A low indoor robot runs on swivel castors that are 70 mm tall, but its 4 mm floor plate has its top only 48 mm above the floor. We need the piece that holds a castor at its full height over an 86 mm round opening in that plate. The castor's top plate is 60 mm square, with four M6 screws on a 48 mm square about the swivel axis. The floor plate can be tapped M4 anywhere outside the opening. A battery's flat side stands 33 mm from the swivel axis, and this piece should also keep it from shifting sideways. In a hard knock the castor pushes up with 600 N, 23 mm off its swivel axis to any side. The floor is mopped often. We build 800 of these a year.

The castor's top plate has to sit 22 mm above the floor plate, so I fold a hat from 4 mm mild steel: laser-cut, four bends, powder coated against mop water. Its legs are 84 mm apart inside, which clears the castor's plate, and its feet reach 66 mm either side of the axis, well past the opening.

The load lifts the bridge. Toward an open edge it falls on two of the four M4 foot screws, about 320 N each. Toward a foot it puts 600 × 81.5 / 117 = 418 N on that foot's screws, 58.5 mm out, so the bending at the castor's bolts is 418 N × 34.5 mm = 14.4 N m. Between two 6.6 mm holes the section modulus is 50.8 × 4² / 6 = 135 mm³, which gives 107 MPa, under half of yield.

The hat is 64 mm wide. Its edge therefore stands 32 mm from the axis and holds the battery with 1 mm of play.

CAD program (OpenSCAD, mm):

```openscad
/* Castor bridge. The origin lies on the swivel axis at the top of the castor's plate, 70 above the ground; the open edges face along y. */

$fn = 96;
eps = 0.01;

THICK = 4;
CLEAR_4 = 4.5;  // clearance holes
CLEAR_6 = 6.6;
FLOOR_Z = 48;  // top of the floor plate
CASTOR_H = 70;
CASTOR_PLATE = 60;
CASTOR_HOLES = 48;
BRIDGE_SPAN = 46;  // half sizes over the legs and over the feet
BRIDGE_FOOT = 66;
BRIDGE_W = 64;  // an open edge also locates the battery
FOOT_Z = FLOOR_Z + THICK - CASTOR_H;  // top of the feet


module grid(length, width, z = 0) {
    for (a = [-1, 1], b = [-1, 1])
        translate([a * length / 2, b * width / 2, z])
            children();
}

// Round hole down from the origin.
module bore(d, depth) {
    translate([0, 0, -depth - eps])
        cylinder(d = d, h = depth + 2 * eps);
}

function arc(centre, r, from, to, steps = $fn / 4) =
    [for (i = [0:steps])
        let (a = from + (to - from) * i / steps)
        centre + r * [cos(a), sin(a)]];

function reverse(points) = [for (i = [len(points) - 1:-1:0]) points[i]];

// One face of the folded sheet, at depth d below its upper face; the inner bend radius is t.
function hat_face(span, foot, top, low, t, d) = concat(
    [[-foot, low - d]],
    arc([-span - t, low + t], t + d, 270, 360),
    arc([-span + 2 * t, top - 2 * t], 2 * t - d, 180, 90),
    arc([span - 2 * t, top - 2 * t], 2 * t - d, 90, 0),
    arc([span + t, low + t], t + d, 180, 270),
    [[foot, low - d]]
);

// Section of a hat bracket: its upper face lies at top between the legs, and at low on the feet.
module hat(span, foot, top, low, t) {
    polygon(concat(
        hat_face(span, foot, top, low, t, 0),
        reverse(hat_face(span, foot, top, low, t, t))
    ));
}

module bridge() {
    difference() {
        rotate([90, 0, 0])
            linear_extrude(height = BRIDGE_W, center = true)
                hat(BRIDGE_SPAN, BRIDGE_FOOT, THICK, FOOT_Z, THICK);

        // castor screws
        grid(CASTOR_HOLES, CASTOR_HOLES, THICK)
            bore(CLEAR_6, THICK);

        // bridge screws
        grid(2 * BRIDGE_FOOT - 15, CASTOR_PLATE - 20, FOOT_Z)
            bore(CLEAR_4, THICK);
    }
}

bridge();
```
